Design the collet that holds 3 mm cutters in a small milling spindle. The spindle's bore is 4.5 mm wide and 16.5 mm deep and opens to 5.8 mm in a cone of 15° to the axis. A nut with an inner cone of 30° to the axis pushes from below; its thread core is 7.3 mm wide, and its lower face ends 5.5 mm below the spindle's tip. The cutter's shank reaches 18 mm up from that face. It transmits 0.045 N m, with peaks of 0.15 N m, and takes 20 N sideways at a tip 12 mm below the nut. Speed goes to 20,000 rpm, so it must run true. Users change cutters daily. 2,000 a year.

True running and a spring that survives daily use decide this part. I turn it from 42CrMo4, slit and harden it, and grind the bore true to the cone.

The head is 6.4 mm across, inside the nut's thread core. Above it a 15° cone matches the spindle, below it a 30° cone matches the nut, so tightening closes the jaws from both ends. The body, 4.44 mm thick, slides in the spindle's bore with 0.06 mm of play. The whole collet is 15 mm long and leaves room above it for the shank's end.

Only the lowest 5 mm of the bore grips. Behind that it opens to 3.3 mm, so a short ground length sets the cutter's line and the thinner wall bends easily.

Three slits, 0.4 mm wide, make three jaws. A 20 mm saw cuts them and runs out toward the back, where about 2 mm of unbroken ring holds the jaws together.

The model, in build123d:

```python
"""Collet. Its bore is ground true to its cone, and the nut closes it. Three slits, each with the run-out of its saw"""

from math import radians, tan
from build123d import *

CONE_ANGLE = 15
TIP_ANGLE = 30
COLLET_D, COLLET_HEAD_D, COLLET_TIP_D, COLLET_L, COLLET_LAND = 4.44, 6.4, 4.4, 15, 1.9
COLLET_BACK_BORE, COLLET_GRIP_L, SLIT_W, SLIT_L, SLIT_SAW_D, SLIT_PAST = 3.3, 5, 0.4, 7, 20, 0.2
CUTTER_D = 3
COLLET_MOUTH = 0.2  # the bore's lead-in
COLLET_CONE_L = (COLLET_HEAD_D - COLLET_D) / 2 / tan(radians(CONE_ANGLE))
COLLET_TIP_L = (COLLET_HEAD_D - COLLET_TIP_D) / 2 / tan(radians(TIP_ANGLE))


def outline(points, plane=Plane.XY, radius=0):
    """A closed polygon, its corners rounded to radius."""
    area = sum(a[0] * b[1] - a[1] * b[0] for a, b in zip(points, [*points[1:], points[0]]))
    with BuildSketch(plane) as sketch:
        Polygon(*(points if area > 0 else points[::-1]), align=None)
        if radius:
            fillet(sketch.vertices(), radius)
    return sketch.sketch


def collet_profile():
    """Outside of a collet, from its tip up."""
    land = COLLET_TIP_L + COLLET_LAND
    return [(COLLET_TIP_D / 2, 0), (COLLET_HEAD_D / 2, COLLET_TIP_L), (COLLET_HEAD_D / 2, land), (COLLET_D / 2, land + COLLET_CONE_L), (COLLET_D / 2, COLLET_L)]


bore = CUTTER_D

with BuildPart() as collet:
    revolve(outline([*collet_profile(), (COLLET_BACK_BORE / 2, COLLET_L), (COLLET_BACK_BORE / 2, COLLET_GRIP_L), (bore / 2, COLLET_GRIP_L),
                     (bore / 2, COLLET_MOUTH), (bore / 2 + COLLET_MOUTH, 0)], Plane.XZ), Axis.Z)
    with BuildSketch(Plane.XZ) as cut:
        with Locations((SLIT_SAW_D / 2 + SLIT_PAST, 0)):
            SlotCenterToCenter(2 * SLIT_L, SLIT_SAW_D, rotation=90)
    slit = extrude(amount=SLIT_W / 2, both=True, mode=Mode.PRIVATE)
    with PolarLocations(0, 3):
        add(slit, mode=Mode.SUBTRACT)

result = collet.part
```
